This shell closes the top of a palm-sized quadcopter flown in calm, dry air, and 200,000 are needed a year. With x sideways, y toward the tail and z up from the floor, midway between rotor axes at (±41, ±41) mm, it meets the lower shell at z = 19.5, where sockets 3.2 to 3.6 wide, with floors at z = 18.5 and holes for 1.4 x 4 screws seated at z = 17.5, lie 14.5 and 31 inboard of each axis on arms 40° from x. Rotor shafts of 1.5 pass through it, a button 7.6 across with a 9.2 flange topped at z = 28.2 moves 0.25 at (0, -3.6) under a finger, and the tail wall, outer face at y = 38.4, must hold a battery lever 11 wide with its top at z = 22.4 and a hook to z = 23.2, rear face at y = 37.25. The shell also keeps in place four motors 7 across, 6 inboard of the rotor axes with their tops at z = 17.4, a flight board 22.6 wide with its top at z = 21.3, a camera board 10 wide and 1.0 thick with its front at y = -24.2 and its top at z = 24.5, and a battery 20 wide with its top at z = 19.3. It presses on a barometer's foam, 5 across at (0, -13.2) and up to z = 27.3 when free, on a nose ring's oval neck, 18.8 x 17.5 about z = 19.5 in the front wall at y = -27.8, and on a lamp cover's neck, 5.4 wide with its top at z = 21.5, in each arm's end wall, outer face 7.1 outboard of the axis.

The shell must be light, stiff and cheap at this volume, so it is one ABS moulding with 1.0 mm walls. The skin's flanks have 1.5° of draft and every inner feature draws straight down, so the mould needs no slides. The arms' end walls, 3.4 high, are drawn upright and would drag in the mould. Both their faces must lean 0.7° inboard toward the roof, which moves their tops by 0.04.

Eight bosses, 3.1 across at the foot, reach z = 18.5. They enter the closest sockets with 0.1 to spare, and the screws reach 3.0 into them.

Holes of 2.2 leave 0.35 round each rotor shaft. The button's opening is 8.0 wide. A guide under the roof ends at z = 28.5, so the flange floats 0.3 below it and the roof can't hold the button down.

The tail wall's notch is 12.2 wide and ends at z = 22.5. The lever passes, and its hook catches 0.7 behind the wall. The roof meets both end walls with a 0.5 radius. Slots in the roof let warm air out.

Two pins end 0.2 above each motor, two clamps 0.05 above the flight board and two guides 0.2 above the battery. Two forks pinch the camera's board by 0.03 and press as much on its top edge. A pad squeezes the barometer's foam by 0.9, and the openings at the nose and the arms' ends press 0.03 into the necks there. Mouldings vary by more than 0.03, so the first shots must show that board and necks are held and the seam still closes.

The model, in FreeCAD:

```python
"""Upper shell."""

import math
import FreeCAD as App
import Part
from FreeCAD import Vector

SPAN = 82  # between neighbouring rotor axes
ARM_ANGLE = 40  # of each arm from the cross axis
SEAM = 19.5  # where the shells part
WALL = 1.0
RIB = 1.1
PLAY = 0.12  # on each side, between mouldings that lie in each other
SQUEEZE = 0.03  # how far a fork or an opening's edge is drawn into what it presses on
LEAD_IN = 0.3
DRAFT = 1.5  # of the skin at the seam
RIB_DRAFT = 0.7  # of ribs, bosses and the body's end walls
COVE = 0.5  # radius of an inside corner between two walls
NOSE, TAIL = -27.8, 38.4  # ends of the shells
ARM_END = 7.1
BODY_ROWS = [
    (NOSE, 11.2, 29.3, 9.7, 2.05, 2.1),
    (-24, 13.2, 29.6, 8.6, 2.15, 2.55),
    (-18, 14.2, 29.9, 7.7, 2.4, 3.2),
    (-10, 14.5, 30.1, 7.3, 2.7, 3.7),
    (0, 14.6, 30.2, 7.2, 2.8, 3.8),
    (12, 14.0, 30.2, 7.3, 2.8, 4.1),
    (24, 13.2, 29.9, 7.9, 2.6, 4.8),
    (33, 12.7, 28.4, 8.5, 2.4, 5.5),
    (TAIL, 12.4, 26.2, 8.8, 2.3, 5.8),
]
ARM_ROWS = [
    (-50, 7.0, 23.6, 15.4, 2.4, 2.4),
    (-36, 5.6, 23.0, 15.9, 2.4, 2.4),
    (-28, 4.8, 22.7, 16.2, 2.4, 2.4),
    (-20, 4.6, 22.6, 16.4, 2.4, 2.4),
    (-13, 5.3, 22.8, 16.3, 2.4, 2.6),
    (-6, 7.0, 23.8, 15.9, 2.4, 3.0),
    (0, 7.2, 23.7, 15.4, 2.4, 3.0),
    (4, 6.1, 23.4, 15.9, 2.5, 3.0),
    (ARM_END, 4.1, 22.9, 17.0, 2.6, 3.0),
]
ROOT_ROWS = [(-41, 35, 1.9), (-38, 35, 1.7), (-35.5, 35, 1.0), (-33.5, 35, 0.4), (-30, 33, 0.05), (-26, 24, 0), (-14, 0, 0), (ARM_END, 0, 0)]
PANEL_W, PANEL_FRONT, PANEL_REAR, PANEL_RISE = 13.2, -13.2, 20.4, 0.3
VENT_W, VENT_L = 1.6, 3.0
VENTS = [(0, 17), (0, 10.4), (-2.6, 11.8), (2.6, 11.8), (-2.6, 4), (2.6, 4)]
TAIL_VENT_Y, TAIL_VENT_W, TAIL_VENT_L = 25, 3.6, 4.6
PERFORATION = 1.0
PERFORATIONS = [(0, -16.4), (0, -19.6), (0, -23.2), (2.1, -18.6), (2, -15), (3.8, -14.5), (5.3, -13.7), (6.5, -12.6), (7.3, -11.2)]  # and their mirror images
SLIT_X, SLIT_Y, SLIT_L, SLIT_ANGLE = 7.8, -8.6, 3.2, 62  # at each end of the perforations' arc
ARM_VENT_X, ARM_VENT_Y, ARM_VENT_L = -8, 4.2, 4.2
MOTOR_L = 16
MOTOR_LEDGE = 1.4
MOTOR_TOP = MOTOR_LEDGE + MOTOR_L
SHAFT_HOLE = 2.2
CAP_W, CAP_L, CAP_FOOT, CAP_TOP, CAP_SPREAD = 4.2, 5, 22.9, 24.5, 1.4  # the hump over both shafts
HOLD_DOWN_X, HOLD_DOWN_Y, HOLD_DOWN_D = -9.0, 2.1, 1.4  # pins that keep the motor down
TIP_FLANGE_W = 5.5
COVER_NECK_TOP = 21.5
PILOT_D = 1.1
PILOT_DEPTH = 4.5
BOSS_D = 3.1
SCREW_XS, SCREW_SEAT = (-14.5, -31), 17.5
BOSS_FOOT = SCREW_SEAT + WALL
RING_L = 5.2
RING_LIP_L = 0.9
NECK = (9.4, 8.75)
NECK_L = 2.2
FACE_T = 1.0
BARREL_L = 3.6
HOLDER_L = 3.3
CAMERA_W = 10
CAMERA_T = 1.0
FACE_BACK = NOSE - RING_L + RING_LIP_L + FACE_T
CAMERA_Y = FACE_BACK + BARREL_L + HOLDER_L  # front of the camera's board
CAMERA_FORK_Z = 23.0
CAMERA_GRIP_X = 4.65
PACK_L = 60
PACK_H = 8.5
PACK_FRONT = -16.6
PACK_Z = 10.8
PACK_REAR, PACK_TOP = PACK_FRONT + PACK_L, PACK_Z + PACK_H
LATCH_W = 11
LATCH_T = 1.3
LATCH_ROOT = 26.6
LATCH_GAP = 1.0
LATCH_STROKE = 2.2
BAY_RIB_YS = (-5, 5)
PACK_GUIDE_X, PACK_GUIDE_Y = 7.8, (29, TAIL - 0.6)
BOARD_W = 22.6
BOARD_T = 0.8
BOARD_Z = 20.5
BOARD_TOP = BOARD_Z + BOARD_T
BAROMETER_AT = (0, -13.2)
FOAM_D, FOAM_T, FOAM_SQUEEZE = 5, 6, 0.9
BUTTON_Y = -3.6
BUTTON_D = 7.6
BUTTON_GUIDE_Z = 28.5
BUTTON_FLANGE_D = 9.2
BUTTON_PLAY = 0.2
SIDES = (-1, 1)
CORNERS = ((-1, -1), (1, -1), (1, 1), (-1, 1))
ARMS = [App.Placement(Vector(sx * SPAN / 2, sy * SPAN / 2, 0), App.Rotation(Vector(0, 0, 1), sy * (90 - sx * (90 - ARM_ANGLE)))) for sx, sy in CORNERS]


def slope(degrees):
    return math.tan(math.radians(degrees))


def row_at(rows, x):
    """The row at x, on curves that pass through the given rows and never overshoot them."""
    steps = [b[0] - a[0] for a, b in zip(rows, rows[1:])]
    rates = [[(v - u) / h for u, v in zip(a, b)] for a, b, h in zip(rows, rows[1:], steps)]
    slopes = [rates[0], *([2 * p * q / (p + q) if p * q > 0 else 0 for p, q in zip(a, b)] for a, b in zip(rates, rates[1:])), rates[-1]]
    k = min(max(sum(r[0] <= x for r in rows) - 1, 0), len(steps) - 1)
    h = steps[k]
    t = (x - rows[k][0]) / h
    return [(1 + 2 * t) * (1 - t) ** 2 * a + t * (1 - t) ** 2 * h * p + t * t * (3 - 2 * t) * b + t * t * (t - 1) * h * q
            for a, b, p, q in zip(rows[k], rows[k + 1], slopes[k], slopes[k + 1])]


def spline(points, start, end):
    """A cubic curve that passes the points at the parameters 0, 1, 2 and so on, with the given derivatives at its ends."""
    last = len(points) - 1
    rates, factors = [start], [0.0]
    for a, b in zip(points, points[2:]):
        factor = 1 / (4 - factors[-1])
        rates.append(((b - a) * 3 - rates[-1]) * factor)
        factors.append(factor)
    rates.append(end)
    for k in range(last - 1, 0, -1):
        rates[k] = rates[k] - rates[k + 1] * factors[k]
    after = [p + r * (1 / 3) for p, r in zip(points, rates)]
    before = [p - r * (1 / 3) for p, r in zip(points, rates)]
    poles = [points[0], after[0], *[after[k] * 2 - before[k + 1] for k in range(1, last)], before[-1], points[-1]]
    curve = Part.BSplineCurve()
    curve.buildFromPolesMultsKnots(poles, [4] + [1] * (last - 1) + [4], [float(k) for k in range(last + 1)], False, 3)
    return curve


def half_section(rows, x, side, wall, rake=0.0, skew=0.0, swell=0.0):
    """Half an outline across X, above (side 1) or below (-1) the seam, a wall inside the skin; rake and skew tip its plane."""
    base = SEAM - side * (0.2 if wall else 0.01)  # a little past the seam, at which the shell is cut flat

    def point(turn):
        y = 0
        for _ in range(4 if skew else 1):
            row, ahead = row_at(rows, x + skew * y), row_at(rows, x + skew * y + 0.1)
            inset = [wall * math.hypot(1, (b - a) / 0.1) - swell for a, b in zip(row, ahead)]
            crown, n = (row[2] - inset[2], row[4]) if side > 0 else (row[3] + inset[3], row[5])
            rise = abs(crown - base) * round(math.sin(turn), 9) ** (2 / n)
            y = (row[1] - inset[1] - slope(DRAFT) * rise) * math.copysign(abs(math.cos(turn)) ** (2 / n), math.cos(turn))
        return Vector(x + rake * rise + skew * y, y, base + side * rise)

    turns = [k * math.pi / 60 for k in range(61)]
    trace = [point(t) for t in turns]
    run = [0]
    for a, b in zip(trace, trace[1:]):
        run.append(run[-1] + (b - a).Length)
    points = [trace[0]]
    for k in range(1, 12):
        s = run[-1] * k / 12
        i = sum(r <= s for r in run) - 1
        points.append(point(turns[i] + turns[1] * (s - run[i]) / (run[i + 1] - run[i])))
    points.append(point(math.pi))
    ways = [Vector(way * rake - skew * slope(DRAFT), -slope(DRAFT), way * side) for way in (1, -1)]
    ways = [way * (run[-1] / 12 / way.Length) for way in ways]
    return Part.Wire([spline(points, *ways).toShape(), Part.LineSegment(points[-1], points[0]).toShape()])


def stations(first, last, count):
    return [first + (last - first) * k / (count - 1) for k in range(count)]


def body_half(side, wall):
    rakes = stations(slope(RIB_DRAFT), -slope(RIB_DRAFT), 19)
    sections = [half_section(BODY_ROWS, x, side, wall, rake) for x, rake in zip(stations(NOSE + wall, TAIL - wall, 19), rakes)]
    half = Part.makeLoft(sections, True, False, False, 8)
    if side > 0 and wall == WALL:  # the roof runs into both end walls with a cove
        half = half.makeFillet(COVE, [e for e in half.Edges if e.BoundBox.ZLength > WALL])
    return half.rotated(Vector(0, 0, 0), Vector(0, 0, 1), 90)


def arm_half(side, wall, hand):
    roots = [row_at(ROOT_ROWS, x) for x in stations(ROOT_ROWS[0][0], ARM_END - wall, 27)]
    sections = [half_section(ARM_ROWS, x, side, wall, 0, hand * slope(skew), swell * (1 - 0.6 * wall)) for x, skew, swell in roots]
    return Part.makeLoft(sections, True, False, False, 8)


def hull(side, wall=0):
    """Body and four arms on one side of the seam: the skin, or with a wall the room inside it."""
    halves = {hand: arm_half(side, wall, hand) for hand in SIDES}
    return body_half(side, wall).multiFuse([halves[sx * sy].transformed(arm.toMatrix()) for arm, (sx, sy) in zip(ARMS, CORNERS)])


def peg(x, y, d, start, end, draft=RIB_DRAFT):
    """A round boss or core pin that is d across at its free end, and has draft from there back to start."""
    root = d / 2 + slope(draft) * abs(end - start)
    radii = (root, d / 2) if end > start else (d / 2, root)
    return Part.makeCone(*radii, abs(end - start), Vector(x, y, min(start, end)))


def fin(x, y, width, length, start, end, draft=RIB_DRAFT):
    """A rib that measures width x length at its free end, and has draft from there back to start."""
    more = 2 * slope(draft) * abs(end - start)
    wires = []
    for m, z in ((more, start), (0, end)):
        points = [Vector(x + sx * (width + m) / 2, y + sy * (length + m) / 2, z) for sx, sy in CORNERS]
        wires.append(Part.makePolygon(points + points[:1]))
    return Part.makeLoft(wires, True, True)


def rod(d, start, end):
    return Part.makeCylinder(d / 2, end - start, Vector(0, 0, start))


def slot(x, y, z, length, width, angle=0):
    """The outline of a slot with round ends, length overall."""
    along = Vector(math.cos(math.radians(angle)), math.sin(math.radians(angle)), 0)
    tip, flank = along * (width / 2), Vector(-along.y, along.x, 0) * (width / 2)
    a = Vector(x, y, z) - along * ((length - width) / 2)
    b = Vector(x, y, z) + along * ((length - width) / 2)
    return Part.Wire([
        Part.LineSegment(a - flank, b - flank).toShape(),
        Part.Arc(b - flank, b + tip, b + flank).toShape(),
        Part.LineSegment(b + flank, a + flank).toShape(),
        Part.Arc(a + flank, a - tip, a - flank).toShape(),
    ])


def rounded(width, front, rear, front_radius, rear_radius, z):
    """The outline of a rectangle with round corners, from front to rear along Y."""
    arcs = []
    for k, (sx, sy) in enumerate(CORNERS):
        y, r = (front, front_radius) if sy < 0 else (rear, rear_radius)
        turns = [math.radians(90 * k + a) for a in (180, 225, 270)]
        arcs.append([Vector(sx * (width / 2 - r) + r * math.cos(t), y - sy * r + r * math.sin(t), z) for t in turns])
    edges = []
    for arc, following in zip(arcs, arcs[1:] + arcs[:1]):
        edges += [Part.Arc(*arc).toShape(), Part.LineSegment(arc[-1], following[0]).toShape()]
    return Part.Wire(edges)


def nose_opening():
    """The way through the shells' front wall, which squeezes the nose ring's neck from above and below."""
    middle = Vector(0, NOSE - 1, SEAM)
    ellipse = Part.Ellipse(middle + Vector(NECK[0] + PLAY, 0, 0), middle + Vector(0, 0, NECK[1] - SQUEEZE), middle)
    return Part.Face(Part.Wire([ellipse.toShape()])).extrude(Vector(0, 1 + NECK_L + 0.2, 0))


def cover_window():
    """The notch in the upper shell's end wall, which straddles the arm's tip and presses on the lamp cover's neck."""
    width, top, foot = TIP_FLANGE_W + 0.2, COVER_NECK_TOP - SQUEEZE, SEAM - 1
    bar = Part.makeBox(WALL + 1.2, width, top - foot, Vector(ARM_END - WALL - 0.2, -width / 2, foot))
    return bar.makeFillet(0.7, [e for e in bar.Edges if e.CenterOfMass.z > top - 0.01 and abs(e.CenterOfMass.y) > width / 2 - 0.01])


def latch_under(y):
    """The height of the latch lever's underside."""
    return PACK_TOP + LATCH_GAP + (LATCH_STROKE - LATCH_GAP) * (y - LATCH_ROOT) / (PACK_REAR - LATCH_ROOT)


LATCH_NOTCH_TOP = round(latch_under(TAIL) + LATCH_T + 0.1, 1)


def latch_notch(reach=TAIL + 1):
    """The way through the upper shell's tail wall for the pack's key and latch."""
    return fin(0, (reach + TAIL - 2 * WALL) / 2, LATCH_W + 1.2, reach - TAIL + 2 * WALL, SEAM - 1, LATCH_NOTCH_TOP)


def funnel(x, y, d, mouth, up):
    """The lead-in of a bore whose mouth looks up (1) or down (-1)."""
    return Part.makeCone(d / 2 - LEAD_IN, d / 2 + LEAD_IN + 0.1, 2 * LEAD_IN + 0.1, Vector(x, y, mouth - up * 2 * LEAD_IN), Vector(0, 0, up))


def camera_forks(roof):
    """They come down over the top edge of the camera's board, pinch it and press it into its slots."""
    middle, half, top = CAMERA_Y + CAMERA_T / 2, (CAMERA_T - SQUEEZE) / 2, SEAM + CAMERA_W / 2 - SQUEEZE
    left, right = [fin(side * CAMERA_GRIP_X, middle, WALL, CAMERA_T + 2 * WALL, roof, CAMERA_FORK_Z) for side in SIDES]
    flank = [(half, top), (half, CAMERA_FORK_Z + 2 * LEAD_IN), (half + LEAD_IN, CAMERA_FORK_Z - 0.1)]
    outline = flank + [(-y, z) for y, z in reversed(flank)]
    points = [Vector(-CAMERA_W, middle + y, z) for y, z in outline]
    gap = Part.Face(Part.makePolygon(points + points[:1])).extrude(Vector(2 * CAMERA_W, 0, 0))
    return left.fuse(right).cut(gap)


def ribs_inside(side, ribs):
    """Ribs and bosses, trimmed so that they end within the body's wall."""
    return ribs[0].multiFuse(ribs[1:]).removeSplitter().common(body_half(side, WALL / 2))


def cap(inset=0.0):
    """The hump on an arm, or with an inset the room under it."""
    wires = []
    for z, width in ((CAP_FOOT - inset, CAP_W + 2 * CAP_SPREAD), (CAP_TOP - inset, CAP_W)):
        wires.append(slot(-CAP_L / 2, 0, z, CAP_L + width - inset, width - inset))
    hump = Part.makeLoft(wires, True, True)
    return hump.makeFillet(1.0, [e for e in hump.Edges if e.CenterOfMass.z > CAP_TOP - inset - 0.01])


roof = max(row[2] for row in BODY_ROWS) + 1
panel = Part.makeLoft([
    rounded(PANEL_W - 2 * inset, PANEL_FRONT + inset, PANEL_REAR - inset, 5.5 - inset, 3 - inset, z)
    for inset, z in ((0, BUTTON_GUIDE_Z - 1), (4 * slope(5), BUTTON_GUIDE_Z + 3))
], True, True)
panel = panel.common(body_half(1, 0).translated(Vector(0, 0, PANEL_RISE)))

hump = cap()
shell = hull(1).multiFuse([panel, *[hump.transformed(arm.toMatrix()) for arm in ARMS]])
shell = shell.cut(hull(1, WALL))

# The button's guide, the pad over the barometer's foam, clamps for the camera and the board, and guides for the battery
shell = shell.fuse(ribs_inside(1, [
    peg(0, BUTTON_Y, BUTTON_FLANGE_D + 0.6, roof, BUTTON_GUIDE_Z),
    fin(*BAROMETER_AT, FOAM_D - 1, RIB, roof, BOARD_TOP + FOAM_T - FOAM_SQUEEZE),
    fin(*BAROMETER_AT, RIB, FOAM_D - 2.6, roof, BOARD_TOP + FOAM_T - FOAM_SQUEEZE),
    camera_forks(roof),
    *[fin(side * (BOARD_W / 2 + 1), BAY_RIB_YS[1], 3.6, RIB, roof, BOARD_TOP + 0.05) for side in SIDES],
    *[fin(side * PACK_GUIDE_X, sum(PACK_GUIDE_Y) / 2, RIB, PACK_GUIDE_Y[1] - PACK_GUIDE_Y[0], roof, SEAM - 0.1) for side in SIDES],
]))

# The rim and the battery's guides end flush at the seam
shell = shell.cut(Part.makeBox(2 * SPAN, 2 * SPAN, 1, Vector(-SPAN, -SPAN, SEAM - 1)))

bosses = Part.makeCompound([
    *[peg(x, 0, BOSS_D, SCREW_SEAT + PILOT_DEPTH + 0.3, BOSS_FOOT) for x in SCREW_XS],
    *[peg(HOLD_DOWN_X, side * HOLD_DOWN_Y, HOLD_DOWN_D, MOTOR_TOP + 5.3, MOTOR_TOP + 0.2) for side in SIDES],
])
arm_holes = cap(WALL).multiFuse([
    rod(SHAFT_HOLE, SEAM, CAP_TOP + 1),
    cover_window(),
    *[peg(x, 0, PILOT_D - 0.05, SCREW_SEAT, SCREW_SEAT + PILOT_DEPTH) for x in SCREW_XS],
    *[Part.Face(slot(ARM_VENT_X, side * ARM_VENT_Y, SEAM + 0.5, ARM_VENT_L, PERFORATION)).extrude(Vector(0, 0, CAP_TOP - SEAM)) for side in SIDES],
])
shell = shell.multiFuse([bosses.transformed(arm.toMatrix()) for arm in ARMS])
for arm in ARMS:
    shell = shell.cut(arm_holes.transformed(arm.toMatrix()))

for opening in (nose_opening(), latch_notch(), funnel(0, BUTTON_Y, BUTTON_D + 2 * BUTTON_PLAY, BUTTON_GUIDE_Z, -1)):
    shell = shell.cut(opening)

outlines = [
    *[slot(side * SLIT_X, SLIT_Y, roof - 5, SLIT_L, PERFORATION, -side * SLIT_ANGLE) for side in SIDES],
    *[slot(x, y, roof - 5, VENT_L, VENT_W, 90) for x, y in VENTS],
    rounded(TAIL_VENT_W, TAIL_VENT_Y - TAIL_VENT_L / 2, TAIL_VENT_Y + TAIL_VENT_L / 2, 0.6, 0.6, roof - 5),
]
holes = [
    Part.makeCylinder(BUTTON_D / 2 + BUTTON_PLAY, 5, Vector(0, BUTTON_Y, roof - 5)),
    *[Part.Face(outline).extrude(Vector(0, 0, 5)) for outline in outlines],
    *[Part.makeCylinder(PERFORATION / 2, 5, Vector(x, y, roof - 5)) for x, y in sorted({(side * x, y) for x, y in PERFORATIONS for side in SIDES})],
]
shell = shell.cut(Part.makeCompound(holes))

result = shell
Part.show(result)
```
